This is the motor housing behind a robot's largest joint gear. Datum: the gear's rear face; forward is toward the output.

- Gear: 126 mm across, with a recess 104 mm wide and 4.3 mm deep, and twelve M4 threads on 118.5 mm. Inside, a dish 80 mm wide turns with the motor; it is free from 5 to 15 mm forward. Grease must stay in the gear.
- Motor: stator 100 mm across, 15 mm long, with 4.5 mm of winding at each end. It must give off its heat to the housing.
- Motor shaft: 30 mm journal, for a 30 × 42 × 7 bearing and a 30 × 37 × 4 lip seal.
- Rear cover: closes the stator's bore with a spigot 2.5 mm long, and is screwed on from behind.

The gear takes the joint's torque elsewhere; the housing bears the motor's 6.6 N m at most and, through the motor shaft's bearings, up to 230 N of thrust from the gear. Every millimetre of length counts. Forty a year.

Length decides the shape. The front bearing and the seal sit in a nose that reaches 14 mm forward into the gear's dish. Behind the gear only 27 mm are left, for windings, stator and cover.

The stator is bonded in a 100 mm bore against a shoulder. The wall round it is 5 mm, enough to spread heat and to take four M2.5 threads for the cover, with 1.2 mm of metal beside them. A web only 2.5 mm thick joins it to the nose: the motor's torque bypasses it, and the gear's thrust bends it with 60 MPa at most, where 6061-T6 yields at 240.

A 104 mm spigot centres the housing in the gear, and an O-ring in its rim keeps the grease in. Twelve M4 screws hold a 3 mm flange; the collar behind it is scalloped for their heads.

Bearing seat, stator bore and spigot must run true to each other, so the piece is turned, from 6061-T6, and then drilled and milled.

CAD program (build123d, mm):

```python
"""Housing A. z runs forward, toward the output; the gear's rear face, from which the brief measures, lies at z = -43."""

import math
from collections import namedtuple
from dataclasses import dataclass
from build123d import *

LEAD = 0.5  # lead-in chamfer of bores and spigots
EDGE = 0.3  # broken edge of turned steps
SLIP = 0.04  # play of the bonded stator, added to its bore
CENTRE = 0.01  # play of the seats that centre a wave generator in its gear
Thread = namedtuple("Thread", "pitch head clear sink key")
METRIC = {
    2: Thread(0.4, 3.8, 2.2, 4.3, 1.5), 2.5: Thread(0.45, 4.5, 2.9, 5.2, 2), 3: Thread(0.5, 5.5, 3.4, 6.2, 2.5), 4: Thread(0.7, 7, 4.5, 7.6, 3),
    5: Thread(0.8, 8.5, 5.5, 9.5, 4), 6: Thread(1, 10, 6.6, 11, 5), 8: Thread(1.25, 13, 9, 14, 6),
}
Bearing = namedtuple("Bearing", "code bore outer width split grams")
B6806 = Bearing("6806", 30, 42, 7, 33.8, 24)
B6804 = Bearing("6804", 20, 32, 7, 23.8, 18)
PLAN = Plane.XY  # x, y; along z
X = Vector(1, 0, 0)
Z = Vector(0, 0, 1)
UP = (Align.CENTER, Align.CENTER, Align.MIN)
CUT = Mode.SUBTRACT


def frame(origin, along, across=None):
    """A place whose z points along the given way."""
    return Location(Plane(origin, across or (Z if abs(along.X) > 0.5 else X), along))


def polar(radius, angle):
    return radius * math.cos(math.radians(angle)), radius * math.sin(math.radians(angle))


def span(start, end):
    """The ends of the straight line that runs from one circle (x, y, r) to the next."""
    (x0, y0, r0), (x1, y1, r1) = start, end
    way = math.degrees(math.atan2(y1 - y0, x1 - x0) - math.acos((r0 - r1) / math.hypot(x1 - x0, y1 - y0)))
    return Vector(x0, y0) + Vector(polar(r0, way)), Vector(x1, y1) + Vector(polar(r1, way))


def belt(*circles):
    """The outline drawn taut, anticlockwise, round circles (x, y, r); a negative r is a hollow that it bends into."""
    spans = [span(*pair) for pair in zip(circles, circles[1:] + circles[:1])]
    with BuildSketch() as sketch:
        with BuildLine():
            for (a, b), (c, _) in zip(spans, spans[1:] + spans[:1]):
                Line(a, b)
                if (c - b).length > 1e-6:
                    TangentArc(b, c, tangent=b - a)
        make_face()
    return sketch.sketch


def polygon(*corners):
    """A polygon through (x, y) or (x, y, fillet radius)."""
    with BuildSketch() as sketch:
        Polygon(*[c[:2] for c in corners], align=None)
        for x, y, r in (c for c in corners if len(c) == 3):
            fillet(sketch.vertices().sort_by_distance((x, y, 0))[0], r)
    return sketch.sketch


def pad(sketch, plane, start, end, mode=Mode.ADD, edge=0):
    """Extrudes a sketch between two levels of a plane, with both rims chamfered by edge."""
    with BuildPart(mode=Mode.PRIVATE) as slab:
        extrude(plane.offset(start) * sketch, amount=end - start, dir=plane.z_dir)
        if edge:
            chamfer([e for face in slab.faces().filter_by(plane) for e in face.edges()], edge)
    add(slab.part, mode=mode)


def chamfered(profile):
    """A lathe profile of (diameter, z) or (diameter, z, chamfer), as points (radius, z)."""
    points = [Vector(p[0] / 2, p[1]) for p in profile]
    out = []
    for before, here, after, given in zip(points[-1:] + points, points, points[1:] + points[:1], profile):
        out += [here + (other - here).normalized() * given[2] for other in (before, after)] if len(given) == 3 else [here]
    return [(p.X, p.Y) for p in out]


def turn(profile, at=Location(), mode=Mode.ADD):
    """Revolves a lathe profile about the z of a place."""
    with BuildPart(mode=Mode.PRIVATE) as body:
        revolve(Plane.XZ * polygon(*chamfered(profile)), Axis.Z)
    add(at * body.part, mode=mode)


def holes(places, d, z0, z1):
    with Locations([at * Pos(0, 0, min(z0, z1)) for at in places]):
        Cylinder(d / 2, abs(z1 - z0), align=UP, mode=CUT)


def circle_of(count, pcd, z=0, start=None):
    """Places on a bolt circle; none lies on +x unless start says so."""
    return [Pos(*polar(pcd / 2, (180 / count if start is None else start) + 360 * k / count), z) for k in range(count)]


@dataclass
class Bolts:
    """A set of cap screws. The places lie in the tapped face, with z toward the heads, which bear at grip."""

    d: float
    length: float
    grip: float
    places: list

    @property
    def depth(self):
        """The tap goes a pitch and a half past the tip."""
        return math.ceil(2 * (self.length - self.grip) + 3 * METRIC[self.d].pitch) / 2

    def at(self, place):
        return Bolts(self.d, self.length, self.grip, [place * p for p in self.places])

    def mirrored(self):
        """The same screws on the left side."""
        flip = lambda v: Vector(v.X, -v.Y, v.Z)
        return Bolts(self.d, self.length, self.grip, [frame(flip(p.origin), flip(p.z_dir), flip(p.x_dir)) for p in map(Plane, self.places)])

    def clear(self, top=0):
        """The clearance holes, counterbored from top."""
        holes(self.places, METRIC[self.d].clear, 0, self.grip)
        if top > self.grip:
            holes(self.places, METRIC[self.d].sink, self.grip, top)

    def tap(self, through=0):
        """The threads; a blind one is drilled two pitches deeper."""
        holes(self.places, self.d, 0, -(through or self.depth))
        if not through:
            holes(self.places, self.d - METRIC[self.d].pitch, 0, -self.depth - 2 * METRIC[self.d].pitch)

    def threads(self):
        return [{"male": False, "d": self.d, "pitch": METRIC[self.d].pitch, "from": list(p.position), "to": list((p * Pos(0, 0, -self.depth)).position)} for p in self.places]


Connector = namedtuple("Connector", "name w l high pins contacts grip", defaults=[7])
SIGNAL_PINS = (1.3, 0.9, 0.8), (1.3, -0.9, 0.8), (-1.3, 0, 0.8)  # the bus pair and the stop line
HEAVY = Connector("heavy", 9, 20, 7.4, ((0, 5.6, 3.2), (0, -5.6, 3.2), *SIGNAL_PINS), "2 power contacts for 2 x 4 mm2 and 3 signal contacts, 80 V, 60 A")
RATIO, EFFICIENCY = 100, 0.7
BOARD = 1.6
OUTPUT_RING = 2.5  # the output bearing's inner ring stands this far above the mounting face
REGISTER = 4  # the housing's spigot in the gear unit
O_RING_GROOVE = 1.4
O_RING_DEPTH = 0.8
REAR_SPIGOT, REAR_FLANGE, CAP_SPIGOT = 2.5, 2, 1.5
FLANGE, COLLAR = 3, 10  # the two large housings: screwed flange, which bears the motor's torque and the gear's thrust, and the scalloped collar behind it


@dataclass(frozen=True)
class Tail:
    """What the modules of one family share behind the gear."""

    name: str
    bearing: Bearing  # of the motor shaft
    seat: float  # shaft under wave generator and brake hub
    flat: float
    seal: tuple  # outer diameter, width
    tail: Bearing  # of the output tube
    bore: float
    spigot: float  # pilot of the output flange
    brake: tuple  # diameter, length, N m, grams
    posts: tuple  # board screws: count, thread, length, circle
    board: float
    room: float  # for parts behind the board
    floor: float  # of the cap
    socket: float  # radius at which the socket stands
    lead: tuple  # the motor leads' sleeve: radius at which it stands, diameter, bore; and the diameter of a lead
    magnet: tuple  # the motor's encoder ring: bore, diameter, thickness; and the radius at which the sensors stand
    phases: tuple  # where the motor leads are soldered in: radius, pitch, hole
    gap: float  # between brake and board
    plug: Connector
    gap_pad: tuple = None  # free thickness, and degrees round the axis


LARGE = Tail("large", B6806, 28, 1, (37, 4), B6804, 16, 28, (58, 9, 2.5, 130), (3, 2.5, 20, 52), 68, 4.4, 2, 27.4, (31.5, 5, 4, 1.8), (25, 44.5, 2, 18.4), (30.4, 6.6, 1.5), 3.9, HEAVY, (5, 40))


@dataclass(frozen=True)
class Module:
    name: str
    tail: Tail
    d: float  # over the gear unit
    body: float  # over the motor
    size: int  # of the strain wave gear: its pitch circle in tenths of an inch
    rollers: float  # width of the output bearing
    gear: float  # length of the gear unit
    cup: float  # length of the flexspline with its boss: that of the flat catalogue series, over a quarter of its diameter
    nest: float  # the motor's front bearing stands this far forward, inside the wave generator
    pilot: float
    race: float
    plate: float  # thickness of the link under the mounting screws
    mount: tuple  # screws: count, thread, length, circle
    output: tuple  # screws: count, thread, length, circle, grip in the link
    ties: tuple  # screws through the cap: count, thread, length, circle
    flange: tuple  # screws of the housing's flange, where it has one
    dowel: float
    motor: tuple  # stator diameter, stack, end winding, air gap diameter, rotor bore
    torque: float  # of the motor, N m
    amps: float  # rms at that torque; so wound, the motor's back EMF between two leads peaks under 40 V at full speed
    rating: tuple  # rated and peak N m, degrees a second
    grams: tuple  # circular spline, outer ring, inner ring, flexspline, wave generator, stator, rotor

    # Levels along the axis, from the output back to the cap
    face = property(lambda m: m.plate + 1)
    register = property(lambda m: -m.gear + REGISTER)
    boss = property(lambda m: m.register + 1 + m.cup)
    band = property(lambda m: m.register + 1 + round(m.teeth / 9))
    seal = property(lambda m: m.register + m.nest)
    nose = property(lambda m: m.seal + m.tail.seal[1])
    front_bearing = property(lambda m: m.seal - 1.5)
    wall = property(lambda m: m.front_bearing - m.tail.bearing.width)
    stack = property(lambda m: m.wall - 1 - m.motor[2])
    mouth = property(lambda m: m.stack - m.motor[1] - m.motor[2] - 1 - REAR_SPIGOT)
    rim = property(lambda m: m.mouth - REAR_FLANGE)
    rear = property(lambda m: m.rim - CAP_SPIGOT)
    rear_bearing = property(lambda m: m.rear + 1 + m.tail.bearing.width)
    brake = property(lambda m: m.rear - m.tail.brake[1])
    board = property(lambda m: m.brake - m.tail.gap - BOARD)
    floor = property(lambda m: m.board - m.tail.room)
    cap = property(lambda m: m.floor - m.tail.floor)
    end = property(lambda m: m.floor - m.tail.tail.width - 1 if m.tail.tail else m.cap)
    teeth = property(lambda m: m.size * 2.54)
    boss_d = property(lambda m: round(0.6 * m.teeth))
    recess = property(lambda m: max(math.ceil(m.teeth + 1.5), m.motor[0] + 1 if m.nest else 0))
    hub = property(lambda m: -m.rollers - 2.5)
    groove = property(lambda m: m.hub - 2)
    plug = property(lambda m: m.board - m.tail.plug.high)
    tie_heads = property(lambda m: m.tie_bolts().places[0].position.Z - m.tie_bolts().grip)
    peak_amps = property(lambda m: m.amps * m.rating[1] / (EFFICIENCY * RATIO * m.torque))

    def mount_bolts(m):
        count, d, length, pcd = m.mount
        return Bolts(d, length, m.plate - d, circle_of(count, pcd))

    def output_bolts(m, longer=0):
        count, d, length, pcd, grip = m.output
        return Bolts(d, length + longer, m.face - OUTPUT_RING + grip + longer, circle_of(count, pcd, OUTPUT_RING))

    def tie_bolts(m):
        count, d, length, pcd = m.ties
        tapped, engaged = (m.mouth, 2 * d) if m.flange else (-m.gear, 2 * d + m.nest)
        return Bolts(d, length, length - engaged, [p * Rot(X=180) for p in circle_of(count, pcd, tapped)])

    def flange_bolts(m):
        count, d, length, pcd = m.flange
        return Bolts(d, length, FLANGE, [p * Rot(X=180) for p in circle_of(count, pcd, -m.gear)])

    def board_bolts(m):
        count, d, length, pcd = m.tail.posts
        return Bolts(d, length, m.rear - m.board, [p * Rot(X=180) for p in circle_of(count, pcd, m.rear)])

    def dowel_at(m):
        return Pos(m.output[3] / 2, 0, 0)


A = Module("A", LARGE, 126, 110, 40, 14, 43, 27, 6, 100, 92, 10, (16, 5, 12, 115), (12, 6, 20, 76, 4.5), (4, 2.5, 25, 105), (12, 4, 10, 118.5), 5, (100, 15, 4.5, 76, 62), 2.4, 14, (165, 460, 162), (356, 622, 484, 159, 313, 470, 170))


def housing_profile(m):
    t, stator, spigot_d = m.tail, m.motor[0] + SLIP, m.recess - CENTRE
    groove = m.register - (REGISTER - O_RING_GROOVE) / 2
    collar = [(m.d, -m.gear - FLANGE - COLLAR, LEAD), (m.body, -m.gear - FLANGE - COLLAR)] if m.flange else []
    nest = [(t.bearing.outer + 4, m.seal, EDGE), (t.bearing.outer + 4, m.register)] if m.nest else []
    return [
        (t.seal[0], m.nose, EDGE), (t.seal[0] + 4, m.nose, EDGE), (t.seal[0] + 4, m.seal), *nest, (spigot_d, m.register, LEAD),
        (spigot_d, groove), (m.recess - 2 * O_RING_DEPTH, groove), (m.recess - 2 * O_RING_DEPTH, groove - O_RING_GROOVE), (spigot_d, groove - O_RING_GROOVE),
        (spigot_d, -m.gear), (m.d, -m.gear, EDGE), *collar, (m.body, m.mouth, EDGE),
        (stator, m.mouth, EDGE), (stator, m.stack), (m.motor[0] - 3, m.stack), (m.motor[0] - 3, m.wall),
        (t.bearing.outer + CENTRE, m.wall, EDGE), (t.bearing.outer + CENTRE, m.front_bearing), (t.bearing.outer - 3, m.front_bearing), (t.bearing.outer - 3, m.seal - 0.8),
        (t.bearing.bore + 2, m.seal - 0.8), (t.bearing.bore + 2, m.seal), (t.seal[0], m.seal),
    ]


m = A

with BuildPart() as housing:
    turn(housing_profile(m))
    if m.flange:
        count, d, _, pcd = m.flange
        m.flange_bolts().clear()
        for k in range(count):  # scallops for the screw heads
            pad(Rot(Z=360 * (k + 0.5) / count) * belt((pcd / 2, 0, d), (m.d, 0, d)), PLAN, -m.gear - FLANGE - COLLAR, -m.gear - FLANGE, CUT)
        m.tie_bolts().tap()
    else:
        holes(m.tie_bolts().places, METRIC[m.ties[1]].clear, 0, -m.gear - m.mouth)

result = housing.part
```
